Two of these, side by side, form the axe of a small fighting robot that strikes forward and backward. Datum: axe axis, x along the arm, mm.

- Shaft: 5.4 diameter with flats 3.7 apart. A 14 mm disc backs the root; a screw's 6 mm washer bears outside it.
- Spacer between the blades: 2.5 thick, from x = 79.2 to 81.7, with tabs 7.08 long, 14.6 apart.
- Forward stop: a wooden bar 69 ahead of the axis and 52 below it.
- Rear stop: a rubber bumper 78.6 behind and 36.3 below.
- Fork brace: a wooden strip on edge, from 15.5 to 18 ahead of the axis, its top 11.5 below. The blade must stay above it.
- Body deck: top 8.8 below the axis, from 8 ahead to 79.5 behind, 2.5 thick. The blade must get past its rear edge.
- Nothing may reach beyond 110 from the axis.
- A blow puts 0.22 N m into the pair.
- 10,000 a year; no metal edges, as children handle it.

Both stops lie about 86.6 mm from the axis, so one symmetrical anchor shape can serve them: the horn tips, at (67, ±54.8), land on the bar in front and on the bumper behind. Each horn curves round the deck's rear edge and clears it by just over 1 mm.

I laser-cut the blade from 2.5 mm plywood with the face grain along the arm, where the bending is. The arm is 9.6 mm wide at its narrowest. Half the blow gives 110 / (2.5 × 9.6² / 6) = 2.9 MPa there, and twice that if one blade takes it all. The horns run across the grain and will break first.

The root is 14 mm across, like its disc, and clears the deck by 1.8 mm. The flatted hole is 0.08 mm undersize, to press on. Two slots of 7 × 2.7 mm take the spacer's tabs. The point reaches 92 mm, and the cross guard completes the anchor. At the forward stop the guard clears the fork brace by 0.6 mm.

CAD program (CadQuery, mm):

```python
"""Blade. Origin on the axe's axis, x along the arm."""

import cadquery as cq

PLY = 2.5  # basswood model plywood, 2.4 to 2.6
PLAY = 0.2  # no joint grips on the sheet's thickness
SLOT = PLY + PLAY
GRIP = 0.08  # a pressed tab is so much longer than its slot
SHAFT_D = 5.4
SHAFT_FLATS = 3.7
SHAFT_FIT = (SHAFT_FLATS - GRIP, SHAFT_D - GRIP)  # holes in plywood press on the shaft
ROOT_R = 7
ARM_HALF = 4.8
GUARD_FROM = 16.3
GUARD_TO = 24.3
GUARD_HALF = 11.6
HEAD_POINT = 92
HORN_TIP = (67, 54.8)
ARM_FLARE = ((GUARD_TO, ARM_HALF), (48, 6.2), (71.5, 10))  # arcs of half a blade: along the arm, across it
HORN_ROOT = (ARM_FLARE[-1], (74.2, 11.2), (75.6, 13.8))
HORN_INSIDE = (HORN_ROOT[-1], (76.3, 27.5), (72, 40.6))
BARB = ((69.7, 41.9), (67.8, 48), HORN_TIP)
HORN_BACK = (HORN_TIP, (75, 50.4), (79.8, 44.5))
HORN_OUTSIDE = ((79.1, 42.7), (82.3, 31), (84.4, 19))
HEAD_SWEEP = (HORN_OUTSIDE[-1], (86.8, 8.4), (HEAD_POINT, 0))
SPACER_AT = 79.2
SPACER_TAB = 7
SPACER_TAB_PITCH = 14.6


def flatted(across, diameter=SHAFT_D):
    """Length of the shaft, as thick as the sheet: a circle with two flats, which lie along x."""
    flats = cq.Workplane("XY").rect(diameter + 1, across).extrude(PLY)
    return cq.Workplane("XY").circle(diameter / 2).extrude(PLY).intersect(flats)


half = (
    cq.Workplane("XY")
    .moveTo(0, 0)
    .lineTo(0, ARM_HALF)
    .lineTo(*ARM_FLARE[0])
    .threePointArc(*ARM_FLARE[1:])
    .threePointArc(*HORN_ROOT[1:])
    .threePointArc(*HORN_INSIDE[1:])
    .lineTo(*BARB[0])
    .threePointArc(*BARB[1:])
    .threePointArc(*HORN_BACK[1:])
    .lineTo(*HORN_OUTSIDE[0])
    .threePointArc(*HORN_OUTSIDE[1:])
    .threePointArc(*HEAD_SWEEP[1:])
    .close()
    .extrude(PLY)
)
root = cq.Workplane("XY").circle(ROOT_R).extrude(PLY)
guard = (  # the anchor's cross guard
    cq.Workplane("XY")
    .center((GUARD_FROM + GUARD_TO) / 2, 0)
    .rect(GUARD_TO - GUARD_FROM, 2 * GUARD_HALF)
    .extrude(PLY)
    .edges("|Z")
    .fillet(1.5)
)
spacer_slots = (
    cq.Workplane("XY")
    .center(SPACER_AT + PLY / 2, 0)
    .rarray(1, SPACER_TAB_PITCH, 1, 2)
    .rect(SLOT, SPACER_TAB)
    .extrude(PLY)
)

blade = (
    half.union(half.mirror("XZ"))
    .union(root)
    .union(guard)
    .cut(flatted(*SHAFT_FIT))
    .cut(spacer_slots)
)

result = blade
```
